People board a small vehicle by stepping on its metal deck, right over a row of bolt heads. We want a flat step there instead.

Origin: the middle of six M8 button heads, x outboard, y rearward.

- The heads are 14 across and 4.4 high, at x ±88 and y -85, 0 and 85. All six must be covered.
- Two M6 heads, 10.5 across, at (-120, -130) and (-120, 160) must stay free.
- The deck ends on an arc of 804 radius about (-450, 360). Stay inside it.
- The step is used by an adult of 80 kg; assume a heel puts all 800 N on one bolt.
- Dry, indoors. No new holes in the deck.
- The same plate must serve the left and the right side: two a year.

A step over bolt heads has to be thicker than they are, and I can't screw it down. I take 8 mm black ABS sheet, milled to 265 x 300 with 8 mm corner radii, and glue it to the deck. It must not be laser-cut: ABS this thick melts and chars at the edge, and gives off hydrogen cyanide.

Six pockets, 16 across and 5 deep, are milled from below. They clear each head by 1 all round and 0.6 above, and leave the top unbroken. With 800 N on one pocket, its 3 mm roof sees 0.75 x 4 MPa x 8² / 3² = 21 MPa, about half of what ABS stands.

The plate sits 22 outboard of the bolts' middle. That leaves 4 to the M6 head beside it, and its outer front corner stays 16 inside the deck's edge. Its pockets are symmetrical front to rear, so the plate turned half round fits the other side.

The model, in build123d:

```python
"""Tread plate. The origin is the middle of its underside, 22 outboard of the bolts' middle; Z is up."""

from collections import namedtuple
from build123d import *

RAIL_X = 450
TREAD, TREAD_X, TREAD_POCKET = (265, 300, 8), 472, (16, 5)  # a tread plate over each front wheel's bolts
WHEEL_Y = 360
FORK_GAP = 55
FORK_BOLT = 33
FORK_PITCH = 85
EYE_THREAD = 11.11
CUT = Mode.SUBTRACT
Z = Vector(0, 0, 1)
SIDES = (-1, 1)
PITCH = {3: 0.5, 4: 0.7, 5: 0.8, 6: 1, 8: 1.25, 10: 1.5, EYE_THREAD: 1.27, 12: 1.75, 16: 2}
Bore = namedtuple("Bore", "at along d depth tap", defaults=(False,))


def drill(bores, **how):
    """Cuts holes in the open part. A thread is drawn at its major diameter, with three pitches of core hole under it."""
    tools = []
    for b in bores:
        tools.append(Solid.make_cylinder(b.d / 2, b.depth, Plane(origin=b.at, z_dir=b.along)))
        if b.tap:
            tools.append(Solid.make_cylinder((b.d - PITCH[b.d]) / 2, b.depth + 3 * PITCH[b.d], Plane(origin=b.at, z_dir=b.along)))
    with Locations((0, 0, 0)):
        add(tools, mode=CUT, **how)


def fork_bolts(side):
    return [(side * RAIL_X + s * (FORK_GAP + FORK_BOLT), t * WHEEL_Y + k * FORK_PITCH) for s in SIDES for t in SIDES for k in (-1, 0, 1)]


TREAD_POCKETS = [(x - TREAD_X, y + WHEEL_Y) for x, y in fork_bolts(1) if y < 0]

with BuildPart() as part:
    with BuildSketch():
        RectangleRounded(*TREAD[:2], 8)
    extrude(amount=TREAD[2])
    drill([Bore((x, y, 0), Z, *TREAD_POCKET) for x, y in TREAD_POCKETS])

result = part.part
```
